- Closes the rear of a 25 mm bore hydraulic cylinder, lets oil in and out, and carries the cylinder's rear rod end.
- Datum: the barrel's end face. The barrel has an M28 × 1.5 thread 13 mm deep, and its smooth bore begins 18 mm in. The piston must stop 28 mm in.
- A rubber ring, 20 outside, 15 inside and 3 thick, meets the piston in its last millimetre. It is glued to this part.
- The piston has a tail, 12 mm thick and 12 long, that points at this part. Oil must pass round it.
- Rod end: M10 female, screwed on over 17 mm of thread, with a 5 mm locknut. Its eye is 72 mm behind the datum and its mouth 43 mm from the eye.
- Oil fitting: M10 × 1, from the side, with a 14 mm sealing collar and an 8 mm stud.
- Load: 100 bar, 4.9 kN along the axis. Five a year.

One turned piece does three jobs. Its spigot reaches 28 into the barrel, with the M28 thread first and then a 24.9 land with an O-ring groove, centred 22 in, where the bore is smooth. The front has a recess 2 deep for the rubber ring, so 1 mm stands out to catch the piston.

A 15 mm bore runs on behind the ring. It leaves 1.5 mm all round the piston's tail, and ends 14 behind the datum, just past the port. The collar is 40 across and 20 long. A flat milled on it, 18 from the axis, is 17 wide, enough for the fitting's 14 mm collar.

The M10 stud is 26 long: a 3 mm relief, 1 to spare, the locknut and 17 in the rod end. At the relief's 7.6 mm root, 4.9 kN gives 108 MPa, which C45 takes well. The part is blackened.

The model, in CadQuery:

```python
"""Elbow cap."""

from math import ceil
import cadquery as cq

# stud ends ISO 9974-2
PORT_THREAD = 10
PORT_BODY = 14
# rod ends ISO 12240-4 K
EYE_BORE = 10
BORE = 25
ENDS = 40
THREAD = 28
ROD = 12
CAP = 20
FLAT = 18
BUFFER = 20
SPIGOT = 28
SPIGOT_THREAD = 13
RELIEF = 3
BUFFER_SEAT = 2
GROOVE_W = 3.15
GROOVE_H = 2
SPIGOT_GROOVE = 22
OIL_WAY = 3                                    # the bores from the ports to the piston are so much wider than the rod
STUD_L = 26
COARSE = {3: 0.5, 4: 0.7, 5: 0.8, 6: 1, 8: 1.25, 10: 1.5, 12: 1.75}


def half_section(*corners):
    """A turned piece's section as (diameter, z); a third number chamfers that corner."""
    points = []
    for i, (d, z, *size) in enumerate(corners):
        corner = cq.Vector(d / 2, z)
        if size:
            for other in (corners[i - 1], corners[(i + 1) % len(corners)]):
                side = cq.Vector(other[0] / 2, other[1]) - corner
                points.append(corner + side.normalized() * size[0])
        else:
            points.append(corner)
    return cq.Workplane("XZ").polyline(points).close()


def groove(d, bottom, z):
    """The four corners of an O-ring's groove about z."""
    a, b = z - GROOVE_W / 2, z + GROOVE_W / 2
    return (d, a), (bottom, a), (bottom, b), (d, b)


def stud(d, z, length):
    """The corners of a threaded end that stands on a shoulder at z, with its relief."""
    root = d - 1.6 * COARSE[d]
    return (root, z), (root, z + RELIEF), (d, z + RELIEF), (d, z + length, 1), (0, z + length)


def spigot():
    """The corners of the end that screws into the barrel, from the oil's way and the buffer's seat round to the shoulder at z = 0."""
    land, root, seat = BORE - 0.1, THREAD - 2.4, BUFFER_SEAT - SPIGOT
    return [(ROD + OIL_WAY, way_end()), (ROD + OIL_WAY, seat), (BUFFER, seat), (BUFFER, -SPIGOT, 0.3), (land, -SPIGOT, 0.5),
            *groove(land, BORE - 2 * GROOVE_H, -SPIGOT_GROOVE), (land, -SPIGOT_THREAD), (THREAD, -SPIGOT_THREAD, 1),
            (THREAD, -RELIEF), (root, -RELIEF), (root, 0), (ENDS, 0, 0.5)]


def port_z():
    return PORT_BODY / 2 + 1.5


def way_end():
    """The oil's way runs on just past the port."""
    return ceil(port_z() + PORT_THREAD / 2 + 0.5)


def oil_port(body, length):
    """M10 x 1 to ISO 9974-1: a flat wider than the fitting's collar, tapped through into the oil's way."""
    flat = cq.Workplane("XY", origin=(FLAT, 0, 0)).box(5, ENDS, length, centered=(False, True, False))
    thread = (
        cq.Workplane("YZ", origin=(FLAT, 0, port_z()))
        .circle(PORT_THREAD / 2)
        .extrude(-(FLAT - PORT_THREAD / 2))
    )
    return body.cut(flat).cut(thread)


plug = half_section(
    *spigot(), (ENDS, CAP, 1), *stud(EYE_BORE, CAP, STUD_L), (0, way_end())
).revolve(360, (0, 0, 0), (0, 1, 0))
plug = oil_port(plug, CAP)

result = plug
```
